At the wrist of an arm prosthesis, a visible ring guides the hand's spigot and houses the latch that keeps the hand on. Depth counts from its front face, and x points to the palm side. The spigot is 29.94 mm across, and its latch groove runs from 4.4 to 8.25 deep. The ring sits on a receiver at 8 mm, whose round is 46.98 mm and which has M2.5 threads at x ±6.7, y ±19.8. The latch is a 3 mm plate, 36.4 mm round with a 10 mm wide button, and slides 1.8 mm along x. At rest its middle is at x 1.8 and its button ends at 26.2. A 3 mm spring pushes it from x -25. The forearm behind is 53 mm across. Round the receiver its end is recessed 49.7 mm across and 2.3 mm deep, save for a 10 mm wide land behind the button. The latch bears a pull of 150 N, and a table edge or strap must not press the button. 300 rings are made a year.

I make the ring 54 mm across and 8 thick, so it just covers the forearm's end, with a 1.5 mm round on its front edge. The 30 mm bore guides the spigot. A 2 mm skirt of 47 mm bore reaches over the receiver and centres the ring, so the screws only clamp. Bore and skirt are turned in one chucking to share an axis.

The latch lies in a pocket milled 3.35 mm deep from behind, which accepts 3 mm sheet as rolled. The pocket's ends stop the plate after 1.8 mm. In front of it 4.65 mm of metal remain to take the pull, which goes on into four countersunk M2.5 screws.

A fingertip dish of 14 mm radius is cut into the edge at the button, down to 24.4 mm from the axis. The button lies flush between the dish's lips, and a strap or edge bridges it. 7075 is light, and anodising gives it a hard gold face.

The model, in build123d:

```python
"""Wrist ring."""

from build123d import *

CLEAR = {2: 2.2, 2.2: 2.4, 2.5: 2.7, 3: 3.4, 4: 4.3}  # holes for screws
SINK = {2: 4.5, 2.5: 5.6}  # countersinks for ISO 10642
RING_D, RING_L, RING_EDGE = 54, 8, 1.5
PLUG_D = 30
LATCH_R = 18.2
LATCH_STROKE = 1.8
LATCH_BUTTON_W = 10
LATCH_BUTTON_R = 26.2
DISH_R = 14
DISH_FLOOR = LATCH_BUTTON_R - LATCH_STROKE
LATCH_SPRING_D = 3
LATCH_SPRING_SEAT = 25
LATCH_PLAY = 0.25
LATCH_POCKET = 3.35  # deep, for sheet as rolled
RING_SCREWS = [(x, y) for x in (-6.7, 6.7) for y in (-19.8, 19.8)]
RECEIVER_D = 47
SKIRT_D, SKIRT_L = 49.4, 2  # the ring's skirt centres it on the receiver
DOWN = (Align.CENTER, Align.CENTER, Align.MAX)
LATCH_FACE = LATCH_POCKET - RING_L


def latch_pocket():
    with BuildSketch(mode=Mode.PRIVATE) as pocket:
        with Locations((LATCH_STROKE / 2, 0)):
            SlotCenterToCenter(LATCH_STROKE - 2 * LATCH_PLAY, 2 * (LATCH_R + LATCH_PLAY))
        Rectangle(RING_D / 2, LATCH_BUTTON_W + 2 * LATCH_PLAY, align=(Align.MIN, Align.CENTER))
        RectangleRounded(LATCH_SPRING_SEAT, LATCH_SPRING_D + 2.2, 1.1, align=(Align.MAX, Align.CENTER))
    return pocket.sketch


def make_sleeve(bore, outside, length, align):
    with BuildPart() as part:
        Cylinder(outside / 2, length, align=align)
        Hole(bore / 2)
    return part.part


with BuildPart() as ring:
    Cylinder(RING_D / 2, RING_L, align=DOWN)
    fillet(ring.edges().sort_by(Axis.Z)[-1], RING_EDGE)
    CounterSinkHole(PLUG_D / 2, PLUG_D / 2 + 0.5, RING_L, 90)
    add(Pos(0, 0, -RING_L) * make_sleeve(RECEIVER_D, SKIRT_D, SKIRT_L, DOWN))
    extrude(Plane.XY.offset(LATCH_FACE) * latch_pocket(), -RING_L, mode=Mode.SUBTRACT)
    with Locations((DISH_FLOOR + DISH_R, 0)):
        Hole(DISH_R)
    with Locations(*RING_SCREWS):
        CounterSinkHole(CLEAR[2.5] / 2, SINK[2.5] / 2, RING_L, 90)

result = ring.part
```
